Inside a display box, each side wall has a fabric-covered liner that also locates the ends of three dividers. This part is the stiff core under the fabric.

Measure along the wall from its middle, up from the floor, and inward from the wall's face.

- Front and back liners stand 236 mm apart, face to face, and limit the length.
- The dividers are 4 mm thick, centred at -60, 0 and +60 mm. Up to 19 mm high, their ends reach to 1.5 mm from the wall. Above that they stop 3.25 mm from it.
- The dividers are already standing when the liner is lowered in.
- The fabric is 0.5 mm thick, covers both faces and passes over the top in a round fold. Covered, the liner ends level with the wall's rim, 40.5 mm up.
- Loads are only light knocks from sunglasses; the room is dry.
- 40,000 a year, at the lowest cost.

Since the core is hidden and hardly loaded, 2 mm greyboard is enough. With fabric on both faces it makes 3 mm, inside the 3.25 mm available. A steel-rule die cuts outline and notches in one stroke, which suits 40,000 cheap flat pieces a year.

The core is 235.5 mm long and so has 0.25 mm of play at each end. It is 39 mm high; the remaining 1.5 mm is left for the fabric to round over the top.

Three notches at 60 mm pitch open downward, because the liner comes down over dividers that already stand in place. Each is 4.2 mm wide for a 4 mm divider and 19.5 mm high for a 19 mm tab. The 19.5 mm of board above the notches keeps the strip in one piece.

The part in FreeCAD (millimetres):

```python
"""Side liner core: x along the wall from its middle, z up from the floor; y = 0 is mid-thickness, 1.5 mm inward from the wall's face."""

import FreeCAD as App
import Part
from FreeCAD import Vector

WIDTH = 260
BASE_H = 45
WALL = 9
BOTTOM_T = 3
FELT_T = 1
SEAM = FELT_T + BASE_H
INNER_W = WIDTH - 2 * WALL
VELVET = 0.5
LINER_CORE, DIVIDER_CORE = 2, 3
LINER_T, DIVIDER_T = LINER_CORE + 2 * VELVET, DIVIDER_CORE + 2 * VELVET
PAD_T = 1
LINING_PLAY = 0.5
FLOOR = FELT_T + BOTTOM_T + PAD_T + VELVET
LINER_H = SEAM - FLOOR
TRAY_W = INNER_W - 2 * LINER_T
ROWS = 4
ROW_PITCH = (TRAY_W + DIVIDER_T) / ROWS
CROSS_Y = [(i - (ROWS - 2) / 2) * ROW_PITCH for i in range(ROWS - 1)]
NOTCH_W, HALVING_Z = DIVIDER_T + 0.2, 19
END_PLAY = 0.25
CROSSINGS = [(y, NOTCH_W, 0, HALVING_Z + LINING_PLAY) for y in CROSS_Y]
SIDE_LINER = (TRAY_W - 2 * END_PLAY, LINER_H, LINER_CORE, CROSSINGS)


def notched(strip, notches):
    for x, width, low, high in notches:
        notch = Part.makeBox(
            width, DIVIDER_T, high - low, Vector(x - width / 2, -DIVIDER_T / 2, low)
        )
        strip = strip.cut(notch)
    return strip


def core(length, height, thickness, notches):
    board = Part.makeBox(
        length,
        thickness,
        height - thickness / 2 - VELVET,
        Vector(-length / 2, -thickness / 2, 0),
    )
    return notched(board, notches)


result = core(*SIDE_LINER)
Part.show(result)
```
